A micro servo needs a top cover that closes its gear room, bears its output shaft and mounts it in the airframe. Take the middle of the 13.5 × 6.2 mm joint with the case below as the datum. A 0.6 mm gear pin at X 0.525 ends at Z 5.2, and a 3.0 mm journal turns at X 3.6; each may carry 8 N. The gears, up to 4.9 mm across, end at Z 4.1. A lug on the output, 1.95 mm in radius and 30° wide, rises to Z 4.95 and must stop 70° either side of −X. The horn's spline starts at Z 6.0.

Pegs of 0.7 × 1.0 mm stand at (6.0, 2.3) and (−6.0, −2.3), placed to 0.02 mm. A 0.8 mm screw comes down at (6.0, −2.3); another comes up at (−6.0, 2.3) to Z 1.95. The datum plane lies on the airframe, over a 14 × 6.5 mm cut-out with 1 mm screws 17.6 mm apart. Yearly need: 200,000.

The cover positions two shafts, so its fits come first. The pin's seat is the close round one, 0.61 mm, and centres the cover. The peg at −X sits in a 0.72 × 0.95 mm slot that points at the pin and only stops rotation. The other peg has a 0.8 mm hole. Three close round holes would bind with centres 0.02 mm out.

A solid block from Z 4.3 upward holds the pin's seat, the 3.03 mm bearing and a 170° groove for the lug, which leaves 70° each way. The groove is on the pin's side, since tooth force pushes the journal away from there.

The ears are 0.8 mm thick and 20.6 mm over their tips, with 1.3 mm holes. Their underside is the parting plane of a three-plate injection mould, so it comes out flat. The pin gate is sunk in the 1.9 mm dimple on top, so that its nib doesn't stand proud. PA6 fills the 0.5 mm walls.

The part in FreeCAD (millimetres):

```python
"""Top cover. Z counts from the servo's base, so the brief's datum plane lies at Z 10.3 here; X and Y are the same."""

import math
import FreeCAD as App
import Part
from FreeCAD import Vector

CASE_L, CASE_W, CASE_H = 13.5, 6.2, 16.0
CASE_R, EDGE_R, DRAFT = 0.4, 0.3, 0.5
WALL = 0.5
ROOM_R = 0.2
ROOM_L, ROOM_W = CASE_L - 2 * WALL, CASE_W - 2 * WALL
HIGH_SEAM = 10.3
CORNER_X, CORNER_Y = 6.0, 2.3
TOP_SCREW_AT, BASE_SCREW_AT = (CORNER_X, -CORNER_Y), (-CORNER_X, CORNER_Y)
PEGS_AT = [(CORNER_X, CORNER_Y), (-CORNER_X, -CORNER_Y)]  # the gear pin centres the top cover; the first peg guides it on, and the second clocks it in a slot
PEG_D, PEG_H, PEG_HOLE_DEPTH = 0.7, 1.0, 3.5  # the holes also core the corner columns
PEG_SLOT_L, SLOT_CORING_D = 0.95, 0.6  # the slot points at the gear pin, and the column is cored on above it
COLUMN = 1.55  # side of the corner columns, from the outside
GATE_D, DIMPLE_DEPTH = 0.5, 0.2
SNUG = 0.02
CLEAR = 0.1
LEAD_IN = 0.1
END_PLAY = 0.2  # of each gear stack, 0.12 to 0.28 at the limits
SPOTFACE_DEPTH = 0.25
EAR_T, EAR_W, EAR_SPAN, EAR_ROOT_R = 0.8, 5.3, 20.6, 0.2
EAR_END_R, EAR_CORNER_R = 3.3, 1.0
EAR_HOLE_D, EAR_HOLE_PITCH = 1.3, 17.6
CREASE_X, CREASE_W, CREASE_DEPTH = 0.1, 0.6, 0.15
NOSE_RUN, NOSE_DROP, NOSE_R = 0.9, 1.3, 2.0
FACET_RUN, FACET_DROP, FACET_INSET = 0.8, 1.3, 0.7
POST, POST_R = 1.4, 0.5
PORT_D, PORT_AT = 1.2, (-0.95, -0.7)
TOP_DIMPLE_D, TOP_DIMPLE_AT = 1.9, (-2.5, 0.8)
BORE_CHAMFER = 0.15
ROOF_Z = CASE_H - WALL
MOTOR_L = 8.0
MOTOR_Z = WALL + CLEAR + MOTOR_L  # the floor keeps it from backing out of mesh
PIN_CENTRES = 3.075
OUTPUT_X = 3.6
PIN_X = OUTPUT_X - PIN_CENTRES
GEAR_1_FACE, GEAR_2_FACE, GEAR_3_FACE, OUTPUT_FACE = 0.5, 0.55, 1.2, 2.6
GEAR_GAP = 0.25
THRUST_D, THRUST_H = 1.4, 0.2
DECK_Z = MOTOR_Z
GEAR_1_Z = DECK_Z + THRUST_H
GEAR_2_Z = GEAR_1_Z + GEAR_1_FACE + GEAR_GAP
GEAR_3_Z = GEAR_2_Z + GEAR_2_FACE + GEAR_GAP
OUTPUT_Z = GEAR_3_Z + GEAR_3_FACE + GEAR_GAP  # a push on the spline goes through the second gear's hub into the deck
STOP_Z = OUTPUT_Z + OUTPUT_FACE + END_PLAY  # underside of the top cover's block
PIN_D = 0.6
PIN_SEAT = 0.9
PIN_PLAY = 0.01
JOURNAL_D, JOURNAL_PLAY = 3.0, 0.03
LUG_R = 1.95
LUG_ANGLE = 30
HARD_STOP = 70
BASE_SCREW_L = 12.0
SCREW_CLEAR_D, SCREW_PILOT_D, PILOT_SPARE = 0.9, 0.65, 0.6
SLOPE = math.tan(math.radians(DRAFT))
Z_AXIS = Vector(0, 0, 1)


def polar(radius, degrees):
    return Vector(radius * math.cos(math.radians(degrees)), radius * math.sin(math.radians(degrees)), 0)


def line(start, end):
    return Part.LineSegment(start, end).toShape()


def arc(centre, radius, start, end):
    """A level arc between two angles."""
    middle = (start + end) / 2
    return Part.Arc(centre + polar(radius, start), centre + polar(radius, middle), centre + polar(radius, end)).toShape()


def rounded(points, radii):
    """The edges of a closed polygon with a radius for each corner; the last edge leads back to the first corner."""
    corners = []
    for i, (point, radius) in enumerate(zip(points, radii)):
        back = (points[i - 1] - point).normalize()
        ahead = (points[(i + 1) % len(points)] - point).normalize()
        half = back.getAngle(ahead) / 2
        inward = (back + ahead).normalize()
        reach = radius / math.tan(half)
        corners.append((point + back * reach, point + inward * (radius / math.sin(half) - radius), point + ahead * reach))
    edges = []
    for i, (start, middle, end) in enumerate(corners):
        if radii[i] > 0:
            edges.append(Part.Arc(start, middle, end).toShape())
        edges.append(line(end, corners[(i + 1) % len(corners)][0]))
    return edges


def rounded_rectangle(length, width, radius, z):
    x, y = length / 2, width / 2
    points = [Vector(-x, -y, z), Vector(x, -y, z), Vector(x, y, z), Vector(-x, y, z)]
    return Part.Wire(rounded(points, [radius] * 4))


def slot_outline(length, width, z):
    x, y = (length - width) / 2, width / 2
    return Part.Wire([
        line(Vector(-x, -y, z), Vector(x, -y, z)),
        arc(Vector(x, 0, z), y, -90, 90),
        line(Vector(x, y, z), Vector(-x, y, z)),
        arc(Vector(-x, 0, z), y, 90, 270),
    ])


def above(point, normal):
    """All that lies beyond a plane, to cut away."""
    return Part.makeCylinder(2 * CASE_L, 2 * CASE_L, point, normal)


def sector(radius, angle):
    """A sector that lies evenly about -X."""
    start, end = 180 - angle / 2, 180 + angle / 2
    return Part.Face(Part.Wire([
        line(Vector(0, 0, 0), polar(radius, start)),
        arc(Vector(0, 0, 0), radius, start, end),
        line(polar(radius, end), Vector(0, 0, 0)),
    ]))


def arc_radius(width, height):
    return (width ** 2 / 4 + height ** 2) / (2 * height)


def gear_room_outline(z, inset):
    """The room for the gears, round at the output end, with a column in each corner at the motor end."""
    end_x, side_y = -ROOM_L / 2 + inset, ROOM_W / 2 - inset
    column_x, column_y = -CASE_L / 2 + COLUMN + inset, CASE_W / 2 - COLUMN - inset
    outer_r, inner_r = ROOM_R - inset, ROOM_R + inset
    points = [
        Vector(OUTPUT_X, side_y, z),
        Vector(column_x, side_y, z),
        Vector(column_x, column_y, z),
        Vector(end_x, column_y, z),
        Vector(end_x, -column_y, z),
        Vector(column_x, -column_y, z),
        Vector(column_x, -side_y, z),
        Vector(OUTPUT_X, -side_y, z),
    ]
    edges = rounded(points, [0, outer_r, inner_r, outer_r, outer_r, inner_r, outer_r, 0])
    edges[-1] = arc(Vector(OUTPUT_X, 0, z), side_y, -90, 90)
    return Part.Wire(edges)


def seat(d, depth):
    """A blind hole with a lead-in, from z = 0 upward."""
    lead_in = Part.makeCone(d / 2 + LEAD_IN, d / 2, LEAD_IN)
    return lead_in.fuse(Part.makeCylinder(d / 2, depth - LEAD_IN, Vector(0, 0, LEAD_IN)))


def peg_slot():
    """A blind slot along X with a lead-in, from z = 0 upward, close on its peg from side to side only."""
    width = PEG_D + SNUG
    top = slot_outline(PEG_SLOT_L, width, LEAD_IN)
    slot = Part.Face(top).extrude(Vector(0, 0, PEG_H + CLEAR - LEAD_IN))
    lead_in = Part.makeLoft([slot_outline(PEG_SLOT_L + 2 * LEAD_IN, width + 2 * LEAD_IN, 0), top], True, True)
    return slot.fuse(lead_in)


def facet_plane(side):
    """The wedge-shaped facet along one broad side of the output end, facing outward."""
    start = Vector(CREASE_X + CREASE_W / 2, side * CASE_W / 2, CASE_H - EDGE_R)
    low = Vector(CASE_L / 2, side * CASE_W / 2, CASE_H - FACET_DROP)
    high = Vector(CASE_L / 2 - FACET_RUN, side * (CASE_W / 2 - FACET_INSET), CASE_H)
    return start, (low - start).cross(high - start) * -side


def gear_room():
    """The inside of the top cover."""
    inset = (ROOF_Z - HIGH_SEAM) * SLOPE
    room = Part.makeLoft([gear_room_outline(HIGH_SEAM, 0), gear_room_outline(ROOF_Z, inset)], True, True)
    room = room.cut(above(Vector(-ROOM_L / 2, 0, CASE_H - NOSE_DROP - 2 * CLEAR), Vector(-NOSE_DROP, 0, NOSE_RUN)))
    # block that holds the pin's seat and the stops; the lug's groove lies on the side that the tooth force leaves unloaded
    block_at = Vector(PIN_X - THRUST_D / 2 - CLEAR, -CASE_W / 2, STOP_Z)
    room = room.cut(Part.makeBox(CASE_L, CASE_W, CASE_H - STOP_Z, block_at))
    groove = sector(LUG_R + CLEAR, 2 * HARD_STOP + LUG_ANGLE).extrude(Vector(0, 0, ROOF_Z - STOP_Z))
    return room.fuse(groove.translated(Vector(OUTPUT_X, 0, STOP_Z))).removeSplitter()


crease_r = arc_radius(CASE_W and CREASE_W, CREASE_DEPTH)
inset = (CASE_H - HIGH_SEAM) * SLOPE
cover = Part.makeLoft([
    rounded_rectangle(CASE_L, CASE_W, CASE_R, HIGH_SEAM),
    rounded_rectangle(CASE_L - 2 * inset, CASE_W - 2 * inset, CASE_R - inset, CASE_H),
], True, True)
cover = cover.makeFillet(EDGE_R, [e for e in cover.Edges if e.CenterOfMass.z > CASE_H - 0.01])

# nose that blends into the motor end, and the crease across the top
end_x, foot_z = -CASE_L / 2, CASE_H - NOSE_DROP
nose_points = [
    Vector(end_x + NOSE_RUN, -CASE_W, CASE_H),
    Vector(end_x - WALL, -CASE_W, CASE_H),
    Vector(end_x - WALL, -CASE_W, foot_z - NOSE_R),
    Vector(end_x, -CASE_W, foot_z - NOSE_R),
    Vector(end_x, -CASE_W, foot_z),
]
nose = Part.Face(Part.Wire(rounded(nose_points, [0, 0, 0, 0, NOSE_R]))).extrude(Vector(0, 2 * CASE_W, 0))
crease = Part.makeCylinder(crease_r, 2 * CASE_W, Vector(CREASE_X, -CASE_W, CASE_H - CREASE_DEPTH + crease_r), Vector(0, 1, 0))
cover = cover.cut(nose).cut(crease)

# chamfer and facets at the output end
cover = cover.cut(above(Vector(CASE_L / 2, 0, CASE_H - FACET_DROP), Vector(FACET_DROP, 0, FACET_RUN)))
for side in (-1, 1):
    cover = cover.cut(above(*facet_plane(side)))

# post under the screw's head
post = Part.Face(rounded_rectangle(POST, POST, POST_R, 0)).extrude(Vector(0, 0, 2 * FACET_DROP))
cover = cover.fuse(post.translated(Vector(*TOP_SCREW_AT, CASE_H - 2 * FACET_DROP))).removeSplitter()

# ears, with a fillet at the root
ear_x = EAR_SPAN / 2 - EAR_END_R
corner_y = EAR_W / 2 - EAR_CORNER_R
corner_angle = math.degrees(math.asin(corner_y / (EAR_END_R - EAR_CORNER_R)))
corner_x = ear_x + polar(EAR_END_R - EAR_CORNER_R, corner_angle).x
ear_end = [
    arc(Vector(corner_x, -corner_y, HIGH_SEAM), EAR_CORNER_R, -90, -corner_angle),
    arc(Vector(ear_x, 0, HIGH_SEAM), EAR_END_R, -corner_angle, corner_angle),
    arc(Vector(corner_x, corner_y, HIGH_SEAM), EAR_CORNER_R, corner_angle, 90),
]
other_end = [e.rotated(Vector(0, 0, 0), Z_AXIS, 180) for e in ear_end]
ears = Part.Face(Part.Wire(
    ear_end
    + [line(Vector(corner_x, EAR_W / 2, HIGH_SEAM), Vector(-corner_x, EAR_W / 2, HIGH_SEAM))]
    + other_end
    + [line(Vector(-corner_x, -EAR_W / 2, HIGH_SEAM), Vector(corner_x, -EAR_W / 2, HIGH_SEAM))]
)).extrude(Vector(0, 0, EAR_T))
for side in (-1, 1):
    ears = ears.cut(Part.makeCylinder(EAR_HOLE_D / 2, EAR_T, Vector(side * EAR_HOLE_PITCH / 2, 0, HIGH_SEAM)))
cover = cover.fuse(ears).removeSplitter()

root_x, root_z = CASE_L / 2 - EAR_T * SLOPE, HIGH_SEAM + EAR_T
root_y, root_top = -EAR_W / 2, root_z + EAR_ROOT_R
foot_x = root_x + EAR_ROOT_R
middle_x = foot_x - EAR_ROOT_R * math.sqrt(0.5)
middle_z = root_top - EAR_ROOT_R * math.sqrt(0.5)
root = Part.Face(Part.Wire([
    line(Vector(-foot_x, root_y, root_z), Vector(foot_x, root_y, root_z)),
    Part.Arc(Vector(foot_x, root_y, root_z), Vector(middle_x, root_y, middle_z), Vector(root_x, root_y, root_top)).toShape(),
    line(Vector(root_x, root_y, root_top), Vector(-root_x, root_y, root_top)),
    Part.Arc(Vector(-root_x, root_y, root_top), Vector(-middle_x, root_y, middle_z), Vector(-foot_x, root_y, root_z)).toShape(),
])).extrude(Vector(0, EAR_W, 0))
cover = cover.fuse(root).removeSplitter()
cover = cover.cut(gear_room())

# bearing of the output, grease port, screw hole
cover = cover.cut(seat(JOURNAL_D + JOURNAL_PLAY, CASE_H - STOP_Z).translated(Vector(OUTPUT_X, 0, STOP_Z)))
cover = cover.cut(Part.makeCone(JOURNAL_D / 2 - BORE_CHAMFER, JOURNAL_D / 2 + BORE_CHAMFER, 2 * BORE_CHAMFER, Vector(OUTPUT_X, 0, CASE_H - 2 * BORE_CHAMFER)))
cover = cover.cut(Part.makeCylinder(PORT_D / 2, CASE_H - STOP_Z, Vector(*PORT_AT, STOP_Z)))
cover = cover.cut(Part.makeCylinder(SCREW_CLEAR_D / 2, CASE_H - HIGH_SEAM, Vector(*TOP_SCREW_AT, HIGH_SEAM)))

# seats of the gear pin and the pegs, and the pilot hole of the base screw
cover = cover.cut(seat(PIN_D + PIN_PLAY, PIN_SEAT + CLEAR).translated(Vector(PIN_X, 0, STOP_Z)))
cover = cover.cut(seat(PEG_D + CLEAR, PEG_HOLE_DEPTH).translated(Vector(*PEGS_AT[0], HIGH_SEAM)))
slot_at = Vector(*PEGS_AT[1], HIGH_SEAM)
slot_angle = math.degrees(math.atan2(-slot_at.y, PIN_X - slot_at.x))
cover = cover.cut(peg_slot().rotated(Vector(0, 0, 0), Z_AXIS, slot_angle).translated(slot_at))
cover = cover.cut(Part.makeCylinder(SLOT_CORING_D / 2, PEG_HOLE_DEPTH, slot_at))
pilot_depth = BASE_SCREW_L - (HIGH_SEAM - SPOTFACE_DEPTH) + PILOT_SPARE
cover = cover.cut(seat(SCREW_PILOT_D, pilot_depth).translated(Vector(*BASE_SCREW_AT, HIGH_SEAM)))

# dimple with its nib, and a pad behind it that keeps the wall
pad = Part.makeCone(TOP_DIMPLE_D / 2, TOP_DIMPLE_D / 2 + ROOM_R, DIMPLE_DEPTH, Vector(*TOP_DIMPLE_AT, ROOF_Z - DIMPLE_DEPTH))
cover = cover.fuse(pad).removeSplitter()
dimple_at = Vector(*TOP_DIMPLE_AT, CASE_H - DIMPLE_DEPTH)
cover = cover.cut(Part.makeCone(TOP_DIMPLE_D / 2 - LEAD_IN, TOP_DIMPLE_D / 2, DIMPLE_DEPTH, dimple_at))
cover = cover.fuse(Part.makeCylinder(GATE_D / 2, DIMPLE_DEPTH, dimple_at)).removeSplitter()

result = cover
Part.show(result)
```
